- The tube feeds a hand pump from the bottom of a bottle, about 0.6 ml at each stroke.
- Datum: the tube's top end, on the bottle's axis.
- Socket: 4.8 mm bore, gripping the first 5 mm of the tube.
- Bottle mouth: 21 mm hole, 1.5 mm below the datum; the tube is fed through it.
- Bottle inside: about 76 mm across, floor 150.7 mm below the datum. The middle of the floor is a dome 36 mm across that rises about 10 mm; the outer corner has an 8 mm radius.
- The highest edge of the tube's mouth must be within 7 mm of the floor, and the floor must not block it.
- Contents: water, plant feed, diluted cleaners.
- Quantity: 1,000,000 a year.

A straight tube would end on the dome, some 10 mm too high. This one bows outward and ends 31.5 mm from the axis, over the low ring of the floor.

It is extruded polypropylene, 5 mm outside with a 0.7 mm wall, bowed and cut to about 164 mm. The 5 mm outside gives 0.1 mm a side of grip in the socket. The first 8 mm is straight, so that the bend starts below the socket. Three arcs follow, and the tightest has a radius of about 33 mm, over six times the diameter. The tube is flexible enough to be fed through the bottle's mouth.

The end arrives at a slant of about 43 degrees. Its lowest edge stays nearly 2 mm off the floor, so liquid can enter, and its highest edge is about 5.5 mm up.

The model, in FreeCAD:

```python
"""Dip tube."""

import FreeCAD as App
import Part
from FreeCAD import Vector

TUBE_D = 5
TUBE_WALL = 0.7
TUBE_PATH = [(0, 0, -8), (8, -3, -30), (26, -18, -77), (-1.5, -31.5, -147)]


def tangent_arc(start, tangent, end):
    chord = end - start
    along = chord / chord.Length
    # the arc's midpoint lies on the bisector of the tangent and the chord
    bisector = tangent + along
    middle = start + bisector * (chord.Length / 2 / bisector.dot(along))
    return Part.Arc(start, middle, end).toShape()


def tube_path():
    points = [Vector(*point) for point in TUBE_PATH]
    edges = [Part.makeLine(Vector(0, 0, 0), points[0])]
    for start, end in zip(points, points[1:]):
        tangent = edges[-1].tangentAt(edges[-1].LastParameter)
        edges.append(tangent_arc(start, tangent, end))
    return Part.Wire(edges)


def sweep_circle(path, radius):
    profile = Part.Wire(Part.makeCircle(radius))
    return path.makePipeShell([profile], True, False)


path = tube_path()
result = sweep_circle(path, TUBE_D / 2).cut(sweep_circle(path, TUBE_D / 2 - TUBE_WALL))
Part.show(result)
```
